Job: guide a push-button bolt that hangs a drone's cargo shell. Two per aircraft, 60 a year.

Depths count inward from the button's face when it is flush with the skin; the axis is horizontal.
- Bolt: head 20 mm across and 3 thick, shank 11.95. It is pressed in 5 mm and must stop there.
- A clip on the shank, with its outer face at depth 19, stops it on the way out.
- A spring, 16 mm across, pushes on the head's back and is 12 mm long when fitted.
- The skin has a 24.3 mm hole on the axis.
- Plywood frames stand 44 mm apart on either side, and a plywood rim lies 16.5 mm above the axis. They take the load.
- A vertical 6 mm pin from the rim, at depth 11, enters 5 mm.

In a hard landing the bolt carries 530 N upward, at depth 34. Rain and dust get in.

The bolt needs a stepped bore, a stop and three faces to glue. I print it in PA12, which slides on steel without grease and doesn't rust.

The body is 44 x 33 mm, so it fills the space between the frames and bonds to them and to the rim. A 24 mm spigot centres it in the skin.

From outside, the bore is 20.5 mm for 8 mm. That is the head plus 5 mm of travel, and the step is the stop. Then it is 16.6 mm down to depth 15 for the spring, and 12.3 mm through to depth 19, where the clip rests.

The head guides one end of the bolt and the last 4 mm of bore the other. With 530 N acting 17 mm inward of that bore's middle, it sees about 1,100 N on 12 x 4 mm, or 23 MPa.

The pin's hole is 6.2 mm wide and 5 mm deep, which leaves 3 mm over the spring. Two pockets beside the bore save material.

The model, in CadQuery:

```python
"""Latch block. The bore lies along z: the button's flush face is z = 0 and depths run toward -z. In the aircraft y points up."""

import cadquery as cq

SIDES = (1, -1)  # the two sides of the bore, fore and aft
WAIST = 450  # the joint between the back and the cargo shell
RIM_GAP = 7.5
RIM_TOP = WAIST - RIM_GAP
RIM_T = 6
PIN_X = 163
PIN_D = 6
PIN_SEAT = 5
LATCH_Z = 420
LATCH_X = 174
LATCH_D = 12
LATCH_HEAD_D = 20
LATCH_HEAD_T = 3
LATCH_TRAVEL = 5
LATCH_BLOCK, LATCH_BLOCK_WIDTH, LATCH_SPIGOT_D, LATCH_SPIGOT_H = 19, 44, 24, 4
SPRING_D = 16
SPRING_FITTED = 12
RIM_UNDER = RIM_TOP - RIM_T

half = RIM_UNDER - LATCH_Z
block = (
    cq.Workplane("XY", origin=(0, 0, -LATCH_SPIGOT_H))
    .rect(LATCH_BLOCK_WIDTH, 2 * half)
    .extrude(-(LATCH_BLOCK - LATCH_SPIGOT_H))
    .union(cq.Workplane("XY").circle(LATCH_SPIGOT_D / 2).extrude(-LATCH_SPIGOT_H))
    .pushPoints([(way * (LATCH_BLOCK_WIDTH + LATCH_SPIGOT_D) / 4, 0) for way in SIDES])
    .rect(5, 2 * half - 6)
    .cutBlind(-(LATCH_BLOCK - LATCH_SPIGOT_H - 3))
)
block = (
    block.copyWorkplane(cq.Workplane("XY"))
    .pushPoints([(0, 0)])
    .cboreHole(LATCH_D + 0.3, LATCH_HEAD_D + 0.5, LATCH_HEAD_T + LATCH_TRAVEL)
    .pushPoints([(0, 0)])
    .hole(SPRING_D + 0.6, LATCH_HEAD_T + SPRING_FITTED)
)
pin_seat = (
    cq.Workplane("XZ", origin=(0, half, PIN_X - LATCH_X))
    .circle(PIN_D / 2 + 0.1)
    .extrude(PIN_SEAT)
)

result = block.cut(pin_seat)
```
